This link joins the shoulder and elbow of a camera robot. Origin on the shoulder axis; x along it, z up the link. The elbow axis is parallel, at z = 710.

- Shoulder reducer: output 160 across, face at x = -144, ten M12 on 116; its body is 190 across.
- Elbow reducer: output 110 across, face at x = -130, nine M10 on 84; body 133. Both outputs need a grease seal.
- The housings beside the link end at x = -102. Rubber buffers with screw heads stand out from them to x = -136, at radius 142 round the shoulder, and 108 and 123 round the elbow. Forward is -y. From straight up, the shoulder's two stand 154° forward and 94° back; the elbow's, with the forearm square to the link, 5° and 44° back. The link must strike them just past the ends of its travel: 140° forward and 80° back at the shoulder, 80° down and 120° up at the elbow.
- Six cables climb the outer side, in two clamps at z = 215 and 390, screws 70 apart about y = 25. An earth lead is screwed on beside the upper clamp, with an M5 at y = -45.
- 6 mm zeroing pins enter 141 above the shoulder and 98 below the elbow.

Peak torque at the shoulder is 1,960 N m. Keep it light and stiff. 40 a year.

A closed box is the stiffest light form, and at 40 a year a sand casting in A356 gives it hollow from one pattern. It is cast on its edge round cores, with 1.5° of draft.

The box steps outward between its ends. Both hubs reach in to x = -104, 2 mm from the housings, but the box's inner side lies near x = -155 along most of its length and so passes outside the buffers. Only a lug at the shoulder, and a lug and a ribbed post at the elbow, reach in to strike them.

In mid-length the box is 86 x 152 with 7 mm walls, a modulus of about 115,000 mm³ with its draft and round corners. Even the full 1,960 N m gives only 17 MPa there, so stiffness sets the size, not strength.

Each output sits in a register 5 deep, with an O-ring groove in its floor. Screws go in from wells on the outer side, through 24 mm of metal at the shoulder and 20 at the elbow. Both registers are milled in one set-up, which keeps the two axes parallel.

The model, in CadQuery:

```python
"""Lower arm."""

import math
import cadquery as cq


class Sizes:
    """A group of named sizes."""

    def __init__(self, **sizes):
        for name, size in sizes.items():
            setattr(self, name, size)


ARM_LENGTH = 710  # axis 2 to axis 3
ZERO = Sizes(pin=6, shoulder=141, elbow=98)  # zeroing pins: their diameter, and their distances from the axes
DRAFT = 1.5  # degrees on sand castings
STOCK = 3  # machining stock on castings
LEAD = 0.5  # lead-in chamfer
EDGE = 0.4  # break of the cut edges that a hand meets
POINT = 140  # drill point angle
PITCH = {6: 1}
TAP_DRILL = {6: 5}
CLEAR = {10: 11, 12: 13.5}
O_RING = Sizes(groove_w=4, groove_depth=2.3)
FACE_O_RING = 56  # bore of the groove in a face that closes a reducer's middle
SHOULDER_GEAR = Sizes(body=190, out=160, out_z=70, out_bolts=(10, 116, 12))
ELBOW_GEAR = Sizes(body=133, out=110, out_z=50, out_bolts=(9, 84, 10))
SHOULDER_SEAT = -74  # x of the shoulder reducer's seat in its housing
ARM_ROWS = [(0, -167, -135, 112), (24, -168, -139, 109), (120, -241, -155, 90), (190, -242, -156, 76), (510, -242, -156, 76), (710, -173, -135, 78), (738, -162, -133, 70)]  # z, outer x, inner x, half depth
ARM = Sizes(wall=7, r=10, inner=-104, hub=120, hub_face=-168, well=150, top_hub=88, top_face=-150, top_back=-164, top_well=112, lug=160, post=(116, 134), post_half=14, top_lug=122, top_lug_z=(-22, 8), tab=12, register=5, tie=(-123, 165))
POST_RIBS = Sizes(foot=66, heel=9, depth=16, thick=10)  # the upper stop of axis 3 leans on a gusset and stands on a rib inside the arm, which both reach the side walls
CLAMP = Sizes(z=(215, 390), x=-245, y=25, span=70)
ELBOW = Sizes(seat=-80)
EARTH = Sizes(screw=5, arm=45)  # ring terminals and their places
FACING = {"+X": ((0, 1, 0), (1, 0, 0)), "-X": ((0, -1, 0), (-1, 0, 0))}


def facing(way, x=0, y=0, z=0):
    """A face that looks that way; on upright faces the second coordinate is the height."""
    return cq.Workplane(cq.Plane((x, y, z), *FACING[way]))


def rod(d, x0, x1, z=0):
    return facing("+X", x0, 0, z).circle(d / 2).extrude(x1 - x0)


def seat(x, z, d, depth):
    """An H7 bore for a pilot or ring, with its lead-in."""
    r = d / 2
    outline = [(0, 0), (0, r + LEAD), (-LEAD, r), (-depth, r), (-depth, 0)]
    return cq.Workplane("XY", origin=(x, 0, z)).polyline(outline).close().revolve(360, (0, 0, 0), (1, 0, 0))


def o_ring_groove(x, z, bore):
    return facing("+X", x, 0, z).circle(bore / 2 + O_RING.groove_w).circle(bore / 2).extrude(-O_RING.groove_depth)


def rounded(points, radii, plane):
    """A polygon with a radius at each corner (0: sharp)."""
    wire = cq.Wire.makePolygon([cq.Vector(*p) for p in points], close=True)
    for point, r in zip(points, radii):
        if r:
            corner = min(wire.Vertices(), key=lambda v: (v.Center() - cq.Vector(*point)).Length)
            wire = wire.fillet2D(r, [corner])
    return cq.Workplane(plane).newObject([wire.moved(plane.location)]).toPending()


LEAN = math.tan(math.radians(DRAFT))


def drafted_section(u0, u1, half, r, z):
    """A rounded box section, widest at the parting (v = 0)."""
    lean = half * LEAN
    return rounded([(u0, 0), (u0 + lean, -half), (u1 - lean, -half), (u1, 0), (u1 - lean, half), (u0 + lean, half)], (0, r, r, 0, r, r), cq.Plane.XY(origin=(0, 0, z)))


def lofted(rows, r):
    sections = [drafted_section(x0, x1, half, r, z).val() for z, x0, x1, half in rows]
    return cq.Workplane(obj=cq.Solid.makeLoft(sections, True))


SHOULDER_OUT = SHOULDER_SEAT - SHOULDER_GEAR.out_z  # x of the two carriers' faces
ELBOW_OUT = ELBOW.seat - ELBOW_GEAR.out_z
CLAMP_SPOTS = [(-CLAMP.y + side * CLAMP.span / 2, z) for z in CLAMP.z for side in (-1, 1)]
STOP_LUG = (-160, -113)  # x of the lug that stops axis 2


def arm_hub(r, back, z, cone):
    """A hub, with draft on both faces from the parting at y = 0."""
    outline = [(0, back - 5), (r - cone, back - 5), (r, back - 5 + 1.25 * cone), (r, ARM.inner + 10), (0, ARM.inner + 10)]
    hub = rounded(outline, (0, 0, 8, 0, 0), cq.Plane((0, 0, z), (0, 0, 1), (0, 1, 0))).revolve(360, (0, 0, 0), (0, 1, 0))
    return hub.intersect(drafted_section(back, ARM.inner + STOCK + 2, r + 5, 0, z).extrude(r + 5, both=True))


def arm_lug(x0, x1, z0, z1, y0, y1):
    """A lug that tapers along y from y0."""
    foot = cq.Sketch().rect(x1 - x0, z1 - z0).vertices().fillet(3)
    plane = cq.Plane(((x0 + x1) / 2, y0, (z0 + z1) / 2), (1, 0, 0), (0, math.copysign(1, y1 - y0), 0))
    return cq.Workplane(plane).placeSketch(foot).extrude(abs(y1 - y0), taper=DRAFT)


POST_Z, POST_ROOT = ARM_LENGTH - sum(ARM.post) / 2, -149  # the upper stop of axis 3, and x of the arm's skin there


def post_rib(points, radii, thick):
    """A rib across the arm at the upper stop of axis 3, with draft from the parting; its outline is in x and y."""
    half, reach = thick / 2, 100
    rib = rounded(points, radii, cq.Plane.XY(origin=(0, 0, POST_Z))).extrude(half, both=True)
    drafted = [(-reach, reach * LEAN - half), (0, -half), (reach, reach * LEAN - half), (reach, half - reach * LEAN), (0, half), (-reach, half - reach * LEAN)]
    return rib.intersect(facing("+X", z=POST_Z).polyline(drafted).close().extrude(-300))


def arm_post():
    """The buffer meets it from behind."""
    half, top, sunk, heel = ARM.post_half, ARM.inner + STOCK, POST_ROOT - 4, POST_RIBS.heel
    outline = [(sunk, -POST_RIBS.foot), (POST_ROOT, -POST_RIBS.foot), (top, -half), (top + half * LEAN, 0), (top, half), (POST_ROOT + heel, half), (POST_ROOT - 1, POST_RIBS.foot), (sunk, POST_RIBS.foot)]
    return post_rib(outline, (0, 0, 6, 0, 0, 4, 0, 0), ARM.post[1] - ARM.post[0])


def arm_skin():
    arm = lofted(ARM_ROWS, ARM.r)
    arm = arm.union(arm_hub(ARM.hub, ARM.hub_face - STOCK, 0, 9))
    arm = arm.union(arm_hub(ARM.top_hub, ARM.top_back, ARM_LENGTH, 28))
    for side in (-1, 1):
        arm = arm.union(arm_lug(*STOP_LUG, ARM.hub - 15, ARM.lug, 0, side * 12))
        arm = arm.union(arm_lug(ARM.inner - ARM.tab, ARM.inner + STOCK, ARM_LENGTH - ZERO.elbow - 8, ARM_LENGTH - ARM.top_hub + 4, 0, side * 10))  # tab for the zero pin
        for z in CLAMP.z:
            arm = arm.union(arm_lug(CLAMP.x - STOCK, -230, z - 13, z + 13, 0, side * 68))
    arm = arm.union(arm_lug(-146, -110, *[ARM_LENGTH + z for z in ARM.top_lug_z], -ARM.top_hub + 20, -ARM.top_lug))  # lower stop of axis 3
    return arm.union(arm_post())


def arm_cores():
    """The hollow with its two screw wells, and the rooms for the two reducers."""
    wall = ARM.wall
    rows = [(50, -178, -150, 60), (120, -241 + wall + 2, -155 - wall, 90 - wall), *[(z, x0 + wall, x1 - wall, half - wall) for z, x0, x1, half in ARM_ROWS[3:5]], (668, -180, -147, 44)]
    crest = POST_ROOT - wall - POST_RIBS.depth
    rib = [(POST_ROOT, -POST_RIBS.foot), (POST_ROOT, POST_RIBS.foot), (crest + 2, POST_RIBS.foot), (crest, 0), (crest + 2, -POST_RIBS.foot)]
    room = (
        lofted(rows, ARM.r - 5)
        .cut(rod(2 * ARM.hub - 20, ARM.hub_face - STOCK, 0))
        .cut(rod(2 * ARM.top_hub - 14, ARM.top_face - STOCK, 0, ARM_LENGTH))
        .union(rod(ARM.well, -280, ARM.hub_face - STOCK - 0.5))
        .union(rod(ARM.top_well, -230, ARM.top_face - STOCK - 0.5, ARM_LENGTH))
        .cut(post_rib(rib, (0, 0, 0, 0, 0), POST_RIBS.thick))
    )
    floor = ARM.register + STOCK
    return room, rod(SHOULDER_GEAR.body + 8, SHOULDER_OUT + floor, -60), rod(ELBOW_GEAR.body + 8, ELBOW_OUT + floor, -60, ARM_LENGTH)


def carrier_seat(arm, out, z, gear):
    """Floor, register and groove for a reducer's carrier."""
    step = out + ARM.register
    return (
        arm.cut(rod(gear.body + 2, step, step + STOCK, z))
        .cut(seat(step, z, gear.out, ARM.register))
        .cut(o_ring_groove(out, z, FACE_O_RING))
    )


def carrier_screws(arm, face, out, z, well, gear):
    """Well, screw holes and grease plug behind a reducer's carrier."""
    count, circle, thread = gear.out_bolts
    holes = facing("-X", face, 0, z).polarArray(circle / 2, 180 / count, 360, count).circle(CLEAR[thread] / 2).extrude(face - out)
    return arm.cut(rod(well - 6, face - STOCK - 1, face, z)).cut(holes).cut(rod(10, face, out, z))


def tie_hole():
    """A blind M6 in the rim of the hub."""
    angle = math.radians(ARM.tie[1])
    out = (0, math.cos(angle), math.sin(angle))
    r, core, depth = 6 / 2, TAP_DRILL[6] / 2, 10
    end = depth + 3 * PITCH[6]
    tip = end + core * math.tan(math.radians(90 - POINT / 2))
    rim = cq.Plane((ARM.tie[0], ARM.hub * out[1], ARM.hub * out[2]), out, (1, 0, 0))
    outline = [(0, 0), (0, r), (-depth, r), (-depth, core), (-end, core), (-tip, 0)]
    return cq.Workplane(rim).polyline(outline).close().revolve(360, (0, 0, 0), (1, 0, 0))


def edge_break(face):
    """A chamfer swept along the outline of a face."""
    up, run = face.normalAt(), []
    for edge in face.outerWire().Edges():
        middle = edge.Center()
        if abs(middle.z - POST_Z) < 1 and middle.y < -ARM.post_half:
            continue  # the gusset slopes away from the post
        run.append(edge if edge.geomType() == "CIRCLE" else cq.Edge.makeLine(edge.startPoint(), edge.endPoint()))
    longest = max(run, key=lambda edge: edge.Length())
    start = longest.positionAt(0.5)
    out = longest.tangentAt(0.5).cross(up)
    if out.dot(start - face.Center()) < 0:
        out = out * -1
    return (
        cq.Workplane(cq.Plane(start, out, out.cross(up)))
        .polyline([(-1.5 * EDGE, EDGE / 2), (EDGE, EDGE / 2), (EDGE, -2 * EDGE)])
        .close()
        .sweep(cq.Wire.assembleEdges(run), transition="right")
    )


arm = arm_skin()
for core in arm_cores():
    arm = arm.cut(core)

# shoulder face and elbow face
arm = arm.cut(facing("+X", ARM.inner).rect(2 * ARM.hub + 10, 2 * ARM.hub + 10).extrude(STOCK + 3))
arm = arm.cut(facing("+X", ARM.inner, 0, ARM_LENGTH - 20).rect(2 * ARM.top_lug + 10, 2 * ARM.top_lug).extrude(STOCK + 3))

# seats and screws of the two reducers
arm = carrier_seat(arm, SHOULDER_OUT, 0, SHOULDER_GEAR)
arm = carrier_seat(arm, ELBOW_OUT, ARM_LENGTH, ELBOW_GEAR)
arm = carrier_screws(arm, ARM.hub_face, SHOULDER_OUT, 0, ARM.well, SHOULDER_GEAR)
arm = carrier_screws(arm, ARM.top_face, ELBOW_OUT, ARM_LENGTH, ARM.top_well, ELBOW_GEAR)

# clamp pads, clamp screws and earth screw
for z in CLAMP.z:
    arm = arm.cut(facing("-X", CLAMP.x, 0, z).rect(160, 30).extrude(STOCK + 1))
arm = arm.cut(facing("-X", CLAMP.x).pushPoints(CLAMP_SPOTS).circle(5 / 2).extrude(-14))
arm = arm.cut(facing("-X", CLAMP.x).pushPoints([(EARTH.arm, CLAMP.z[1])]).circle(EARTH.screw / 2).extrude(-14))

# tie hole, and zero pins of axis 2 and axis 3
arm = arm.cut(tie_hole())
arm = arm.cut(rod(ZERO.pin, STOP_LUG[0] - ARM.wall, STOP_LUG[1], ZERO.shoulder))
arm = arm.cut(rod(ZERO.pin, ARM.inner - ARM.tab, ARM.inner, ARM_LENGTH - ZERO.elbow))

# edges of the hubs and the post, and of the clamp pads
for face in arm.faces(">X").vals() + arm.faces("<X").vals():
    arm = arm.cut(edge_break(face))

result = arm
```
